Needed: 200 bearings a year for the swinging legs of a drone. Each carries one side of a leg's pivot pin in an aluminium beam, and also keeps the leg's fitting away from the beam.

- Datum: the beam's outer face, on the pin's axis.
- The beam is 6 mm thick, with a reamed 12 mm hole.
- The pin is 10 mm in diameter, hard anodised.
- The fitting's flat face stands 9.2 mm out from the beam and turns with the leg. Round the pin it has a radius of 8 mm. On the strut's side the flat ends 6.63 mm from the pin's axis, in a fillet of 5 mm radius that rises toward the beam.
- Movement: 71 degrees, twice a flight, over about 4 seconds.
- Load: 1.54 kN across the pin in a hard landing, hardly any in motion.
- Dust and damp, and nobody will oil it.

It turns slowly and seldom, without oil, so a plain acetal bush is enough. Even if only the 6 mm inside the beam carries, the landing presses on it with 1,540 / (10 x 6) = 26 MPa, for a moment.

Bearing and spacer are one piece. A collar 9 mm long fills the gap to the fitting and leaves 0.2 mm of play at the flat. Its 16 mm diameter matches the fitting's eye, so nothing sticks out.

A square rim, though, would run onto the fitting's fillet. At 8 mm from the axis, 1.37 mm past the end of the flat, the fillet has risen 5 - √(5² - 1.37²) = 0.19 mm. That would leave 0.01 mm of play there, and the rim would rub before the face bears. So the rim at the fitting's end has a 1.5 mm chamfer: the face is 13 mm across and lies wholly on the flat.

The shank is 12.05 mm, a light press in the beam, with a chamfer to start it. The bore is 10.1 mm: pressing the shank in closes it slightly, and the pin must still turn freely.

Shank and bore are turned in one set-up, so they run true. Then the collar is faced and its rim chamfered.

The part in FreeCAD (millimetres):

```python
"""Pivot bush. Its long collar spaces the strut holder from the beam."""

import FreeCAD as App
import Part
from FreeCAD import Vector

PIN_CHAMFER = 0.4
BEAM_T = 6
BUSH_D = 12
BUSH_GRIP = 0.05
PIVOT_COLLAR = (16, 9)
RIM_CHAMFER = 1.5  # keeps the collar's face on the strut holder's flat, clear of its fillet
PIVOT_BORE = 10.1
collar = PIVOT_COLLAR
bore = PIVOT_BORE

pin = Part.makeCylinder((BUSH_D + BUSH_GRIP) / 2, BEAM_T, Vector(0, 0, -BEAM_T))
pin_edges = [e for e in pin.Edges if abs(e.CenterOfMass.z + BEAM_T) < 1e-4]
pin = pin.makeChamfer(PIN_CHAMFER, pin_edges)

rim = Part.makeCylinder(collar[0] / 2, collar[1])
rim_edges = [e for e in rim.Edges if abs(e.CenterOfMass.z - collar[1]) < 1e-4]
rim = rim.makeChamfer(RIM_CHAMFER, rim_edges)

bush = pin.fuse(rim).removeSplitter()
hole = Part.makeCylinder(bore / 2, BEAM_T + collar[1] + 2, Vector(0, 0, -BEAM_T - 1))
bush = bush.cut(hole)

result = bush
Part.show(result)
```
